The output seal of a robot's shoulder reducer would not live long in steel shot of 0.8 mm and its dust. Put a guard before it.

Measure from the face of the reducer's case, outward along the axis. The case lies in a bore of 284, whose mouth is 7 above that face. The output, 250 in diameter, turns inside at up to 21° a second and ends at a flat fork plate, 12 above the face, which turns with it. A felt ring of 250 x 262 x 4 is on hand to hold back the dust; it must be kept in place against the case. The guard stands still, touches neither output nor fork, and leaves no gap that shot can enter. It stays in for the reducer's life. 20 a year.

Shot of 0.8 mm is stopped by a gap of 0.5, and the dust that passes is left to the felt. A ring with true faces can hold such gaps, so it is turned from a rolled ring of S355.

Its foot is 283.9 across and 6 high. It drops into the 284 bore with 0.05 a side, right for retaining compound, and stays 1 below the bore's mouth. Above it a collar of 260 rises to 11.5, so that 0.5 is left to the fork. The bore of 251 leaves 0.5 a side round the output.

Underneath, a recess of 262 x 4 takes the felt and traps it against the case. The collar is 4.5 thick, which is enough as nothing loads it.

The part in CadQuery (millimetres):

```python
"""Shoulder shield."""

import cadquery as cq

LEAD_IN = 1
RUN = 0.05
FORK_GAP = 5
SHIELD_SUNK, SHIELD_WALL, FELT_W, FELT_T = 7, 5, 6, 4  # a ring and a felt stand before the output seals of shoulder and elbow
SHOT_GAP = 0.5
PILOT, OUT = 284, 250  # cycloidal reducer 4900 N m with bevel input

flange, top = SHIELD_SUNK - 1, SHIELD_SUNK + FORK_GAP - SHOT_GAP

# radii of the turned steps, outside and inside
rim = PILOT / 2 - RUN
wall = OUT / 2 + SHIELD_WALL
felt = OUT / 2 + FELT_W
bore = OUT / 2 + SHOT_GAP
c = LEAD_IN / 2  # a lead-in on every edge that stands out

shield = (
    cq.Workplane("XZ")
    .polyline([
        (rim - c, 0), (rim, c),
        (rim, flange - c), (rim - c, flange),
        (wall, flange),
        (wall, top - c), (wall - c, top),
        (bore + c, top), (bore, top - c),
        (bore, FELT_T + c), (bore + c, FELT_T),
        (felt, FELT_T),
        (felt, c), (felt + c, 0),
    ])
    .close()
    .revolve(360, (0, 0, 0), (0, 1, 0))
)

result = shield
```
